- Keeps a swivelling head on the end of a lance's hollow shaft.
- Datum: a shoulder on the shaft, 89.8 mm across. Behind it the shaft carries an M80 x 2 thread from 5 to 20 mm.
- The head's bronze flange, 124 mm across, runs against this part's front face. It needs its play, so the part must tighten on the shoulder and not on the flange.
- Room: 126 mm across for the first 3.5 mm behind the shoulder, then 136 mm, to 28 mm from the shoulder. The wider length lies in a cover that unbolts rearward; with it off, tools reach the part from the side.
- Load: about 3.5 kN rearward, while the head swings to and fro through 340°.
- It must not work loose, and must come off on site with hand tools.
- Wet and gritty if a seal fails. 20 a year.

The head turns both ways against this face, so friction will try to undo whatever holds it. I use a ring nut, M80 x 2, pulled tight on the shaft's shoulder. The flange's play is then set by the shaft and not by how hard the fitter pulls. The load of 3.5 kN is small for a thread this size, so plain S355 does. Bare, it could rust solid on the shaft once a seal lets water in, so the thread goes on with waterproof grease.

The nut is 124 mm across, to back the whole bronze flange, and that leaves 1 mm all round where its room is narrowest. It is 20 mm thick, as long as the threaded end.

An M8 set screw goes in radially, 12 mm from the front face, where it meets full thread, and locks the nut. By itself it would bruise that thread, and the nut would jam on its way off. So a brass pad, 6.5 mm across and 3 mm thick, goes in under it once the nut is tight, with a screw 16 mm long, which then ends 3 mm below the rim; one of 20 mm would stand out by 1 mm. Opposite it is a 7 mm hole for a hook spanner, because flats on a nut this wide would need a spanner of over 100 mm. It is turned in one chucking, so the face is square to the thread.

CAD program (CadQuery, mm):

```python
"""Swivel retainer."""

import cadquery as cq

RETAINER_T = 20
RETAINER_THREAD = 80
RETAINER_SCREW_Z = 12


def make_swivel_retainer(bore=RETAINER_THREAD):
    """Ring nut M80 x 2, tight on the shaft's shoulder and locked by a set screw."""
    lead = (RETAINER_THREAD - bore) / 2 + 0.5
    part = (
        cq.Workplane("XY")
        .circle(62)
        .circle(bore / 2)
        .extrude(RETAINER_T)
        .edges(cq.selectors.RadiusNthSelector(0))
        .chamfer(lead)
        .edges(cq.selectors.RadiusNthSelector(-1))
        .chamfer(1)
    )
    screw = cq.Workplane("YZ", origin=(62, 0, RETAINER_SCREW_Z)).circle(8 / 2).extrude(-(64 - bore / 2))
    part = part.cut(screw)  # M8, for a brass pad 6.5 x 3 and a set screw 16 long over it
    hook = cq.Workplane("YZ", origin=(-62, 0, RETAINER_SCREW_Z)).circle(7 / 2).extrude(7)
    part = part.cut(hook)  # for a hook spanner
    return part


result = make_swivel_retainer()
```
